- One of two side plates that form the long fork at the foot of a robot's rear upright.
- Datum: the foot pivot; x runs up the upright.
- Two 40 mm shafts cross the fork, at x = 0 and x = 240 mm.
- The plates' inner faces are 100 mm apart.
- The upright is a 120 mm wide tube with a 6 mm end piece. That piece closes the fork at x = 578 and wraps the tube up to x = 678, making it 102 mm deep.
- Each shaft carries 10 mm thick end caps; other parts pass 38 mm outside the inner face.
- When the lift drive peaks with the arm low and far out, each plate is bent in its own plane by 2.0 kN m at x = 240. Starts and stops of the waist also push sideways; that load is still to be measured.
- 240 a year.

The plate must carry two shafts and then spread its force into a much thinner tube. I cut it by laser from 25 mm S235; with a 10 mm cap it stands 35 mm out, inside the 38 allowed.

It is 102 mm wide, like the wrapped tube, with a round nose about the foot pivot. At the second bore, 2.0 kN m gives about 49 MPa. The thickness also stiffens the long fork sideways.

The tube is 10 mm wider on each side than the fork's gap. From x = 578 the inner face is therefore stepped back by 10 mm, and 15 mm of plate lies on the tube. Beyond x = 678 the end thins at 30° to 2 mm, so stiffness fades out and the weld doesn't end at a thick edge. The outer edges are rounded to 3 mm.

Both 40 mm bores are finished in line with the opposite cheek's after welding.

The model, in CadQuery:

```python
"""Foot cheek."""

import math
import cadquery as cq

LEAD_IN = 0.5  # chamfer on seats, spigots and shaft ends
RATIO = 6
REAR_UPRIGHT = 1440
CRANK_AB = REAR_UPRIGHT / RATIO
TUBE_W = 120
FORK_GAP, CHEEK_T, CHEEK_W, CHEEK_BEVEL, CHEEK_LAND, CHEEK_R = 100, 25, 102, 30, 2, 3
CHEEK_NOSE = (CHEEK_T - (TUBE_W - FORK_GAP) / 2 - CHEEK_LAND) / math.tan(math.radians(CHEEK_BEVEL))
SADDLE_LEG = 100
REAR_FOOT_FORK = 578
SHAFT_D = 40


def seat(body, d, points, z):
    """A bored seat with its lead-in."""
    top = cq.Workplane("XY", origin=(0, 0, z))
    return body.copyWorkplane(top).pushPoints(points).cskHole(d, d + 2 * LEAD_IN, 90)


root = REAR_FOOT_FORK
leg = SADDLE_LEG
pivots = (0, CRANK_AB)

w, step, end = CHEEK_W / 2, (TUBE_W - FORK_GAP) / 2, root + leg + CHEEK_NOSE
plate = (
    cq.Workplane("XY")
    .moveTo(0, -w)
    .lineTo(end, -w)
    .lineTo(end, w)
    .lineTo(0, w)
    .threePointArc((-w, 0), (0, -w))
    .close()
    .extrude(CHEEK_T)
    .faces(">Z")
    .edges("not >X")
    .fillet(CHEEK_R)
)
plate = plate.cut(
    cq.Workplane("XY", origin=(root, 0, 0)).box(end, CHEEK_W, step, centered=(False, True, False))
)
plate = plate.cut(
    cq.Workplane("XZ")
    .polyline([(root + leg, CHEEK_T), (end, step + CHEEK_LAND), (end, CHEEK_T)])
    .close()
    .extrude(w, both=True)
)
plate = seat(plate, SHAFT_D, [(x, 0) for x in pivots], CHEEK_T)

result = plate
```
